Under each end cabinet there is an open slot through which dirt and feet could get beneath the platform. This part closes it between two area sensors.

Distances are from the platform's middle, lengthwise and sideways; heights are from the floor. The cabinet's floor is at 185 mm, and the neighbouring walls end at 95 mm. The sensors hang from the cabinet floor at 470 to 580 mm on either side, with their backs at 1,815 mm and their faces at 1,880 mm. A round tape sensor of 60 mm hangs at 1,850 mm lengthwise and 205 mm sideways, on the left at one end of the platform and on the right at the other.

A loose rail outside rises and swings as far in as 1,880 mm, so nothing may stand beyond that line. Expect kicks and sweepings but no working load. Quantity: 12 a year.

A straight sheet at the front line would run through the tape sensors. The middle therefore stands back at 1,815 mm, which leaves 5 mm behind them.

At 430 mm either side of centre the sheet folds forward, then folds out again and ends 2 mm short of the area sensor. Its ends are flush with the sensor faces at 1,880 mm, as far out as the rail allows. A knock from the middle lands on this steel cheek before it can reach the sensor's inner flank.

The height of 90 mm fills the space from the cabinet floor down to the line of the neighbouring walls.

S235 sheet of 3 mm is enough for kicks, and the four bends stiffen it. It is laser-cut and folded, so it needs no tool of its own at this volume. The top edge is welded to the cabinet, which leaves no screws in the dirt, and the part is painted with the frame.

The model, in FreeCAD:

```python
"""Apron. Closes the slot under a cabinet, between its area sensors; its ends come forward beside them.

y = 0 is the outer face of its middle, 1815 from the platform's middle, and -y points outward; z = 0 is its lower edge, 95 above the floor.
"""

import FreeCAD as App
import Part
from FreeCAD import Vector

THIN = 3
BEND_R = 3
NOSE_Z = 185
LOW_Y = 1880
AREA_X, AREA_SENSOR = 525, (110, 65, 70)
APRON_Y = LOW_Y - AREA_SENSOR[1]  # apron and sensors stay behind the line of the end walls, out of the rail's way
APRON_STEP = 430  # where the apron under a cabinet comes forward to the sensors
WALL_Z = 95  # the walls reach down behind the trip rail
APRON_GAP = 2


def upright_edges(shape, corners):
    """The upright edges at these corners, on both sides of x = 0."""
    return [
        e for e in shape.Edges
        if e.BoundBox.ZLength > 1
        and any(abs(abs(e.CenterOfMass.x) - x) < 0.01 and abs(e.CenterOfMass.y - y) < 0.01 for x, y in corners)
    ]


t, end = THIN / 2, AREA_X - AREA_SENSOR[0] / 2 - APRON_GAP
front = APRON_Y - LOW_Y

# corners of the bends, outside and inside
outside = [(APRON_STEP + t, THIN), (APRON_STEP - t, front)]
inside = [(APRON_STEP + t, front + THIN), (APRON_STEP - t, 0)]

half = [outside[0], inside[0], (end, front + THIN), (end, front), outside[1], inside[1]]
points = [Vector(x, y, 0) for x, y in half] + [Vector(-x, y, 0) for x, y in reversed(half)]
section = Part.Face(Part.makePolygon(points + points[:1]))
apron = section.extrude(Vector(0, 0, NOSE_Z - WALL_Z))

apron = apron.makeFillet(BEND_R + THIN, upright_edges(apron, outside))
apron = apron.makeFillet(BEND_R, upright_edges(apron, inside))

result = apron
Part.show(result)
```
